Each drive wheel of our sweeper hangs on a fixed 16 mm axle, which passes through a 3 mm steel side plate and ends 22 mm inside it. I need the piece that holds that axle on the plate's inner face.

From the axle's centre: the axle has a flat on its underside, 7 mm down. A separate clamp bar, 10 mm thick with two 6.6 mm holes 28 mm apart, presses on this flat from below and must pull with at least 8 kN. A wall stands 23.5 mm behind the axle. The motor's leads leave through the axle's inner end, which must stay open.

A bump puts 1,000 N upwards on the tyre, 28 mm outside the plate's inner face. The motor's torque reaches 16 N·m. Wheels must come off without dismantling the chassis. 800 a year.

Bumps push the axle upwards, so the seat is a half-round in the block, open below. The wheel's load then goes straight into solid metal, and the clamp screws only have to hold the flat and keep the axle from tilting.

The block is 42 × 42 × 20 mm, sawn from aluminium flat bar, with the seat milled. At 20 mm it leaves the last 2 mm of axle free for the leads, and its 21 mm half width clears the wall behind.

Its underside lies 6.5 mm below the axle's centre, 0.5 mm above the flat, so the clamp bears on the axle and not on the block. Two M6 threads, 15.5 mm deep, take the clamp's screws.

Four M5 threads, 17 and 29 mm above the axle, fix it to the side plate. The bump's 28 N·m tries to tilt the block about its lower edge and pulls the upper screws with about 275 N each.

CAD program (build123d, mm):

```python
"""Axle block. About the axle, with y up and z outward from the block's inner face."""

from build123d import *

PLATE = 3
AXLE_D = 16
AXLE_FLAT = 7
BLOCK = (42, 42, 20)
BLOCK_HOLES = [(x, z) for x in (-13, 13) for z in (17, 29)]
CLAMP_PITCH = 28
BLOCK_LOW, BLOCK_TAPS = 0.5 - AXLE_FLAT, (15.5, 17)  # the clamp bears on the axle's flat, not on the block; tapped and drilled depth
UP = (0, 0, 1)


def at(x, y, z, way=UP):
    """A place whose z points that way."""
    return Plane((x, y, z), z_dir=way).location


def punch(d, spots):
    """Round holes in the sketch that is being drawn."""
    with Locations(*spots):
        Circle(d / 2, mode=Mode.SUBTRACT)


def drill(d, places, depth=PLATE):
    """Holes in the part that is being built, down the -z of each place."""
    add(bores([(place, d, depth) for place in places]), mode=Mode.SUBTRACT)


def bores(holes):
    """Cutters for holes (place, diameter, depth), from just above each place down its -z."""
    return [Solid.make_cylinder(d / 2, depth + 1, Plane.XY.offset(-depth)).moved(place) for place, d, depth in holes]


CLAMP_HOLES = [at(k * CLAMP_PITCH / 2, BLOCK_LOW, BLOCK[2] / 2, (0, -1, 0)) for k in (-1, 1)]

width, height, thick = BLOCK
with BuildPart() as p:
    with BuildSketch():
        with Locations((0, BLOCK_LOW + height / 2)):
            Rectangle(width, height)
        with Locations((0, -AXLE_D / 2)):
            SlotCenterToCenter(AXLE_D, AXLE_D, rotation=90, mode=Mode.SUBTRACT)
        punch(5, BLOCK_HOLES)  # M5
    extrude(amount=thick)
    drill(6, CLAMP_HOLES, BLOCK_TAPS[0])  # M6
    drill(5, CLAMP_HOLES, BLOCK_TAPS[1])

result = p.part
```
